Two self-contained instruments ride inside an underwater vehicle's frame, each strapped to a plastic saddle, and this part holds one saddle off the frame's bottom rail; 50 are needed a year. The rail is a 31.75 mm 316L tube running fore and aft, and from its axis the saddle's centre lies 60 mm inboard, with a foot 76 mm across and 50.8 mm along the rail that takes two M6 screws from below, 36 mm apart along the rail. Instrument and saddle weigh up to 2 kg and may be jolted at five times that when the vehicle is set down, and the place is wet with salt water.

Two kilograms jolted at 5 g are 98 N, 44 mm from the rail's skin, or 4.3 N m. A flat plate 56.8 mm wide and 6.35 mm thick bends at only 11 MPa, so a rib or a folded edge would add work for nothing.

I laser-cut it from 316L plate, the rail's own low-carbon grade, so that it welds straight to the rail and the weld keeps its resistance to salt water. The outer edge is left straight and square, and meets the tube along its widest line, where a fillet weld fits above and below. From there the plate runs 82 mm inboard, just to the inboard edge of the saddle's 76 mm foot, and it stands 3 mm proud of the foot at each end. Only the foot's two inboard corners overhang the plate's rounded ones, by 1.4 mm, which takes away no support that matters.

The two 6.6 mm holes match the saddle's screws. The free corners have 8 mm radii, since hands and leads pass there, and tumbling breaks the other edges.

The model, in CadQuery:

```python
"""Instrument lug.

The origin lies at the saddle's centre, on the plate's underside. X points outboard to the rail, Y forward along it, Z up.
FRAME_X and INSTRUMENT_X are the distances of the rail's axis and of the saddle's centre from the vehicle's midplane.
"""

import cadquery as cq

SIDES = (-1, 1)  # aft, forward
PLATE = 6.35
CLEAR = {3: 3.4, 4: 4.5, 5: 5.5, 6: 6.6, 8: 9, 10: 11}
FRAME_D = 31.75
FRAME_X = 300
SADDLE_LENGTH = 50.8
SADDLE_WIDTH = 76
SADDLE_SCREW_Z = 18
INSTRUMENT_X = 240

x, y = FRAME_X - FRAME_D / 2 - INSTRUMENT_X, SADDLE_LENGTH / 2 + 3

result = (
    cq.Workplane("XY")
    .box(x + SADDLE_WIDTH / 2, 2 * y, PLATE, centered=(False, True, False))
    .translate((-SADDLE_WIDTH / 2, 0, 0))
    .edges("|Z and <X")
    .fillet(8)
    .faces(">Z")
    .workplane(origin=(0, 0, 0))
    .pushPoints([(0, s * SADDLE_SCREW_Z) for s in SIDES])
    .hole(CLEAR[6])
)
```
